Inside a sealed motor controller, the power transistors have to shed about 40 W into the case floor. A metal piece bridges the gap.

Datum: the middle of the circuit board, y along the case.

- The floor lies 9 below the board; a soft thermal pad takes 1 of that.
- Floor: countersunk M4 × 10 screws come up through its 4 mm at y = ±32, x = 0.
- Board: M3 × 8 screws come down through its 1.6 mm at y = ±16 and ±48, x = 0.
- The three transistor groups are at y = −32, 0 and 32.
- Live solder joints stick out below the board at (±7, 61) and along x = −33. Metal must stay at least 3 clear of their holes, which are 4.4 and 3.75 wide.
- 300 a year.

The gap less the pad leaves 8 mm, which is a stock thickness of flat bar. So this is a length of 40 × 8 aluminium 6061, sawn to 110 and tapped. No face needs machining.

The solder joints limit its outline. At 110 long it ends at y = 55, which is 3.8 from the edge of the supply holes. At 40 wide its edge is at x = −20, 11 from the phase holes. Within that it passes under all three transistor groups.

Heat crosses it easily: 0.008 m / (167 W/mK × 0.0044 m²) = 0.011 K/W, or about 0.4 K at 40 W.

All six threads go right through. The M4 screws reach 6 into the bar from below. The M3 screws reach 5.4 from above and press the board on its pad between and beyond the transistor groups.

The model, in CadQuery:

```python
"""Heat bar. Its underside, z = 0, lies on the case floor, 9 below the board."""

import cadquery as cq

HEAT_BAR = (40, 8, 110)
HEAT_BAR_SCREWS = (-32, 32)
DRIVER_HOLES = [(0, y) for y in (-48, -16, 16, 48)]

width, thick, length = HEAT_BAR
result = (
    cq.Workplane("XY")
    .box(width, length, thick, centered=(True, True, False))
    .faces(">Z")
    .workplane(origin=(0, 0, thick))
    .pushPoints(DRIVER_HOLES)
    .hole(3)
    .pushPoints([(0, y) for y in HEAT_BAR_SCREWS])
    .hole(4)
)
```
